Design the housing that carries and shades a stereo camera at the front of a cleaning robot. The camera itself is sealed; spray and sun reach the housing. X forward and Y left from the robot's centre, Z up from the glass; mm.

- Bracket below: flat, top at z 208, 96 wide, front edge at x 418. Tapping screws 2.9 come up through it at x 346 and 410, y ±41.
- Camera body: x 381 to 409, y ±40, z 254 to 278. It hangs by ears with their top at z 267, on 2.9 screws from below at x 370, y ±20. Its leads leave downward.
- Lenses: 16 across, y ±30, z 266, ending at x 418.
- Cover plate: 84 × 62 × 2, centred at z 249.5, glued in flush with x 418. A wiper sweeps that plane.
- Cable clip on the back, at x 338: 2.9 screw at y 10, z 258.
- 200 a year.

The camera and the bracket's screws go in from below, so the housing is a box open at the bottom: 80 × 96 × 77 mm, with 3 mm walls. For 200 a year it is printed in PA12 powder, which takes the inner bosses without slides or tooling.

A recess 85 × 63 and 2 mm deep holds the cover plate flush, with 0.5 mm of play all round, so the wiper meets no edge. The front wall is thickened behind it and keeps 3 mm there. Lens holes of 17 mm leave the same 0.5 mm.

Two 8 mm bosses come down from the roof to z 267 and meet the camera's ears. Four 10 mm bosses, 14 tall, stand in the corners for the bracket's screws, and one on the back wall takes the cable clip. All have 2.2 mm pilots, 9 deep. The upright and top edges are rounded to 4 mm.

The model, in FreeCAD:

```python
"""Camera housing."""

import FreeCAD as App
import Part
from FreeCAD import Vector

BOTH = (-1, 1)
PX = Vector(1, 0, 0)
NX = Vector(-1, 0, 0)
PZ = Vector(0, 0, 1)
TAPPING_PILOT, TAPPING_DEPTH = 2.2, 9
CLIP_SCREW = 10
PRINT_PLAY = 0.5
HEAD_X, HEAD_U, HEAD_Z, HEAD_WALL = (338, 418), 48, (208, 285), 3
HEAD_SCREWS = [(x, k * 41) for x in (346, 410) for k in BOTH]
FACE_PLATE, FACE_Z = (2, 84, 62), 249.5
LENS_D = 16
LENS_U = 30
LENS_Z = 266
CAMERA_SCREWS, CAMERA_EAR = [(370, k * 20) for k in BOTH], (264, 267)
HEAD_CLIP = (10, 268)  # y and z at which the clip on the back holds its cable; the clip's screw is CLIP_SCREW below


def block(x, y, z):
    return Part.makeBox(x[1] - x[0], y[1] - y[0], z[1] - z[0], Vector(x[0], y[0], z[0]))


def about(size, centre=0):
    return (centre - size / 2, centre + size / 2)


def cylinders(d, length, along, *points):
    return [Part.makeCylinder(d / 2, length, Vector(*p), along) for p in points]


(rear, front), (bottom, top) = HEAD_X, HEAD_Z
head_screws = [(x, y, bottom) for x, y in HEAD_SCREWS]
camera_screws = [(x, y, CAMERA_EAR[1]) for x, y in CAMERA_SCREWS]
clip_screw = (rear, HEAD_CLIP[0], HEAD_CLIP[1] - CLIP_SCREW)

housing = block(HEAD_X, about(2 * HEAD_U), HEAD_Z)
# all edges but those around the open bottom
housing = housing.makeFillet(4, [e for e in housing.Edges if e.CenterOfMass.z > bottom + 1])
housing = housing.cut(block((rear + HEAD_WALL, front - HEAD_WALL - FACE_PLATE[0]), about(2 * (HEAD_U - HEAD_WALL)), (bottom, top - HEAD_WALL)))

housing = housing.fuse(cylinders(10, 14, PZ, *head_screws)).removeSplitter()
housing = housing.fuse(cylinders(8, top - HEAD_WALL - CAMERA_EAR[1], PZ, *camera_screws)).removeSplitter()
housing = housing.cut(cylinders(TAPPING_PILOT, TAPPING_DEPTH, PZ, *head_screws, *camera_screws))
housing = housing.fuse(cylinders(8, TAPPING_DEPTH + 2, PX, clip_screw)).removeSplitter()
housing = housing.cut(cylinders(TAPPING_PILOT, TAPPING_DEPTH, PX, clip_screw))

housing = housing.cut(block((front - FACE_PLATE[0], front), about(FACE_PLATE[1] + 2 * PRINT_PLAY), about(FACE_PLATE[2] + 2 * PRINT_PLAY, FACE_Z)))
housing = housing.cut(cylinders(LENS_D + 2 * PRINT_PLAY, 6, NX, *[(front, k * LENS_U, LENS_Z) for k in BOTH]))

result = housing.removeSplitter()
Part.show(result)
```
